- Connects a field robot's bought drive wheel to its axle.
- Datum: the wheel's middle plane, on the axle; distances outboard are negative.
- Wheel disc: 4 mm thick, its inner face at -6 mm, with a 60 mm centre hole and four M12 bolts on a 100 mm circle, put in from outboard.
- Axle: 30 mm, with a 38 mm collar that ends at -29 mm. A spacer of 40 mm diameter clamps from the other side at +35 mm.
- Key: 8 × 7 × 50 mm with round ends, sunk 4 mm into the axle.
- Torque 130 N m continuous, 200 N m peak, both ways. Wheel load 1.1 kN, three times that over bumps.
- The wheel comes off often; this part stays on.
- Wet soil. Twenty a year.

The key decides the material. Its straight length is 42 mm and it stands 3 mm into the hub, so 200 N m at 15 mm radius presses 13.3 kN on 126 mm², or 106 MPa. Reversing loads at that pressure would work an aluminium keyway loose, so the hub is C45, turned from a slug and zinc plated, with the keyway broached.

It fills the 64 mm between collar and spacer, so the axle's clamping holds it without a screw of its own. The body is 55 mm in diameter.

The flange is 126 mm across, which leaves 7 mm of metal outside the M12 threads, and 12 mm thick, one bolt diameter of thread. Its outboard face lies at -6 mm for the disc. A 59.8 mm spigot, 7 mm long, centres the wheel and carries its weight while the bolts go in. Bore and spigot are turned in one chucking, so the wheel runs true.

The model, in build123d:

```python
"""Wheel hub."""

import math
from functools import cache
from build123d import *

def sin(degrees):
    return math.sin(math.radians(degrees))


def cos(degrees):
    return math.cos(math.radians(degrees))


Z = Vector(0, 0, 1)
WHEEL_PCD = 100
RIM_BORE = 60
LEG_GAP = 75
AXLE_BEARING = (30, 62, 16)
HOUSING_WALL = 4
SPACER_L, HUB_D, HUB_FLANGE, HUB_FLANGE_T = 20, 55, 126, 12
BEARING_OUT = LEG_GAP - HOUSING_WALL
HUB_HALF = BEARING_OUT - AXLE_BEARING[2] - SPACER_L
KEY_W = 8
KEY_H = 7
KEY_SINK = 4
AXLE_COLLAR_L = 6


def place(origin, z=Z, x=None):
    """A location with its z, and if given its x, along those ways."""
    return Plane(origin, x_dir=x, z_dir=z).location


def drill(points, way, d, depth):
    """Holes of diameter d that enter at the points and run along way."""
    with Locations(*[place(p, way) for p in points]):
        Cylinder(d / 2, depth, align=(Align.CENTER, Align.CENTER, Align.MIN), mode=Mode.SUBTRACT)


def block(x, y, z, mode=Mode.ADD):
    """A box between the limits x, y and z."""
    with Locations((sum(x) / 2, sum(y) / 2, sum(z) / 2)):
        Box(abs(x[1] - x[0]), abs(y[1] - y[0]), abs(z[1] - z[0]), mode=mode)


def outline(plane, corners):
    """A sketch through the corners (x, y); a third number rounds that corner."""
    area = sum(a[0] * b[1] - b[0] * a[1] for a, b in zip(corners, [*corners[1:], corners[0]]))
    with BuildSketch(plane) as sketch:
        Polygon(*[c[:2] for c in corners[::1 if area > 0 else -1]], align=None)
        for x, y, r in [c for c in corners if len(c) == 3]:
            fillet(sketch.vertices().sort_by_distance((x, y, 0))[0], r)
    return sketch.sketch


def turned(profile, mode=Mode.ADD):
    """Revolves the half section (radius, z) about z."""
    revolve(outline(Plane.XZ, profile), Axis.Z, mode=mode)


AXLE_R = AXLE_BEARING[0] / 2
HUB_OUT = AXLE_COLLAR_L - HUB_HALF
HUB_FACE = -HUB_FLANGE_T / 2
HUB_PROFILE = [(AXLE_R + 0.5, HUB_OUT), (HUB_D / 2 - 1, HUB_OUT), (HUB_D / 2, HUB_OUT + 1), (HUB_D / 2, HUB_FACE - 7), (RIM_BORE / 2 - 1.1, HUB_FACE - 7), (RIM_BORE / 2 - 0.1, HUB_FACE - 6), (RIM_BORE / 2 - 0.1, HUB_FACE), (HUB_FLANGE / 2 - 1, HUB_FACE), (HUB_FLANGE / 2, HUB_FACE + 1),
               (HUB_FLANGE / 2, -HUB_FACE - 1), (HUB_FLANGE / 2 - 1, -HUB_FACE), (HUB_D / 2, -HUB_FACE), (HUB_D / 2, HUB_HALF - 1), (HUB_D / 2 - 1, HUB_HALF), (AXLE_R + 0.5, HUB_HALF), (AXLE_R + 0.01, HUB_HALF - 0.5), (AXLE_R + 0.01, HUB_OUT + 0.5)]
WHEEL_BOLTS = [(WHEEL_PCD / 2 * cos(a), WHEEL_PCD / 2 * sin(a)) for a in range(0, 360, 90)]
KEYWAY_TOP = AXLE_R - KEY_SINK + KEY_H + 0.3


@cache
def make_wheel_hub():
    with BuildPart() as hub:
        turned(HUB_PROFILE)
        block((0, KEYWAY_TOP), (-KEY_W / 2, KEY_W / 2), (HUB_OUT, HUB_HALF), Mode.SUBTRACT)
        drill([(x, y, HUB_FACE) for x, y in WHEEL_BOLTS], Z, 12, HUB_FLANGE_T)
    return hub.part


result = make_wheel_hub()
```
